A robot arm's round foot houses its cable connections and is bolted flat to a bench. This part closes the foot from below.

Heights are measured upward from the bench.

1. The foot has a Ø100 mm recess. Its landing, a ledge from Ø98 to Ø100, lies at 3.5 mm.
2. Inside Ø98 lies a foam ring, 1.5 mm thick when free, that must be squeezed to 1 mm when the part touches the ledge.
3. Four M3 threads lie on a 91 mm circle, the first at 22.5°. The button-head screws are 1.65 mm high.
4. Nothing may touch the bench.
5. The load is the foam's pressure only. Splashed water must stay out.
6. It comes off for service with a hex key.
7. Needed: 3,000 a year.

The ledge sets the foam's squeeze, so the cover can be a flat disc with no formed rim. At Ø99.4 it drops into the Ø100 recess with 0.3 mm all round, and still lands on 0.7 mm of ledge.

Thickness is settled by the bench. Of the 3.5 mm below the ledge, the screw heads take 1.65. A 1.5 mm sheet leaves 0.35 mm clear; a 2 mm sheet would put the heads on the bench.

5052-H32 aluminium resists damp without paint. The disc and its four 3.4 mm holes are laser cut in one pass. At 3,000 a year that needs no press tool.

The model, in CadQuery:

```python
"""Foot cover. Z = 0 is its underside, 2 mm above the bench."""

import cadquery as cq

CLEARANCE = {2: 2.4, 2.5: 2.9, 3: 3.4, 4: 4.5, 6: 6.6}
COVER_D = 100
COVER_T = 1.5
COVER_PCD = 91
COVER_SCREW_ANGLE = 22.5

result = (
    cq.Workplane("XY")
    .circle(COVER_D / 2 - 0.3)
    .extrude(COVER_T)
    .faces(">Z")
    .workplane(origin=(0, 0, COVER_T))
    .polarArray(COVER_PCD / 2, COVER_SCREW_ANGLE, 360, 4)
    .hole(CLEARANCE[3])
)
```
